A robot thumb swings and rolls at its base. This piece joins the two movements inside a closed arch. Datum: the crossing of the axes; the thumb swings about z and rolls about x.

- The arch's inner faces stand at z = ±12.2, and a radius of 8.5 about z is free between them. The piece has to enter sideways, along x.
- Above, it runs in a 6 x 10 x 3 bearing that already sits in the arch at z = 12.5 to 15.5.
- Below, a separate journal is added afterwards. It has a flat face at z = -7.5 with a recess of 6.1 diameter and 1.3 depth, and an M2 screw on its axis.
- The thumb's 6 mm stem rolls along x in two 6 x 10 x 3 bearings, which must lie within |x| = 4.
- Swing 50°, roll 60°. Up to four tendons pull with 24 N each.
- 20 a year, dry laboratory.

The way in sets the height. From the top of the upper journal to the end of the lower spigot the ring measures 15.5 + 8.8 = 24.3 mm, and the arch is open by 24.4. It slides in 3.35 mm low, then rises into the upper bearing.

The body is a barrel along x, 15 mm across and 8 long. A reamed 9.97 seat at each end takes a stem bearing, with a lip of 9.3 bore between them and 2.5 mm of wall outside. Its rims are chamfered by 0.8, which keeps them inside the 8.5 mm radius while it swings.

Resin printing makes barrel and upper journal in one piece. The journal stays as printed, 5.9 mm across, and is bonded into its bearing. Below, a 6 mm spigot centres the separate journal, and a short M2 insert in it takes the clamping screw. At 3 mm long, the insert ends 0.8 mm short of the bearing seats.

CAD program (CadQuery, mm):

```python
"""Thumb ring."""

import cadquery as cq

PRESS = 0.03  # interference of a reamed bearing seat, and play of a reamed pin or bolt hole
BOND = 0.1  # play of a journal or seat that stays as printed; too inexact to press, it is bonded or shut in
DIGIT_BEARING = (6, 10, 3)  # MR106: bore, outside, width
DIGIT_SEAT = DIGIT_BEARING[1] - PRESS
INSERT_D = 3.5
INSERT_HOLE = INSERT_D + BOND
SHOULDER_D = 7.2
SEAT_LIP_D = 9.3
RING_SPIGOT = (6, 1.3)
SHORT_INSERT = 3
RING_R, RING_HALF, RING_SEAT = 7.5, 4, (12.5, 15.5)
SIDES = (1, -1)


def seat(side, d, depth, clear=0.5):
    """A bore with a lead-in, cut into the ring from its face on the given side."""
    r = d / 2
    points = [(clear, 0), (clear, r + 0.2), (0, r + 0.2), (-0.3, r), (-depth, r), (-depth, 0)]
    return (
        cq.Workplane("XZ")
        .polyline([(side * (RING_HALF + x), z) for x, z in points])
        .close()
        .revolve(360, (0, 0), (1, 0))
    )


def stem(bearing):
    """A post from the ring's centre, with a shoulder and a journal with a lead-in."""
    r, shoulder, top = (bearing[0] - BOND) / 2, RING_SEAT[0], RING_SEAT[0] + bearing[2]
    return (
        cq.Workplane("XZ")
        .polyline([
            (0, 0),
            (SHOULDER_D / 2, 0),
            (SHOULDER_D / 2, shoulder),
            (r, shoulder),
            (r, top - 0.3),
            (r - 0.3, top),
            (0, top),
        ])
        .close()
        .revolve(360, (0, 0), (0, 1))
    )


def make_thumb_ring():
    """Swings about z in the arch; the thumb's stem rolls in its bore, along x."""
    across = cq.Plane(origin=(-RING_HALF, 0, 0), xDir=(0, 0, 1), normal=(1, 0, 0))
    part = cq.Workplane(across).circle(RING_R).extrude(2 * RING_HALF).edges("%CIRCLE").chamfer(0.8)
    part = part.union(stem(DIGIT_BEARING))
    part = part.union(
        cq.Workplane("XY").workplane(offset=-RING_R).circle(RING_HALF - 0.1).extrude(RING_R)
    )
    part = part.cut(cq.Workplane(across).circle(SEAT_LIP_D / 2).extrude(2 * RING_HALF))
    for side in SIDES:
        part = part.cut(seat(side, DIGIT_SEAT, DIGIT_BEARING[2]))
    foot = cq.Workplane("XY").workplane(offset=-RING_R - RING_SPIGOT[1])
    part = part.union(foot.circle(RING_SPIGOT[0] / 2).extrude(RING_SPIGOT[1]))
    return part.cut(foot.circle(INSERT_HOLE / 2).extrude(SHORT_INSERT, combine=False))


result = make_thumb_ring()
```
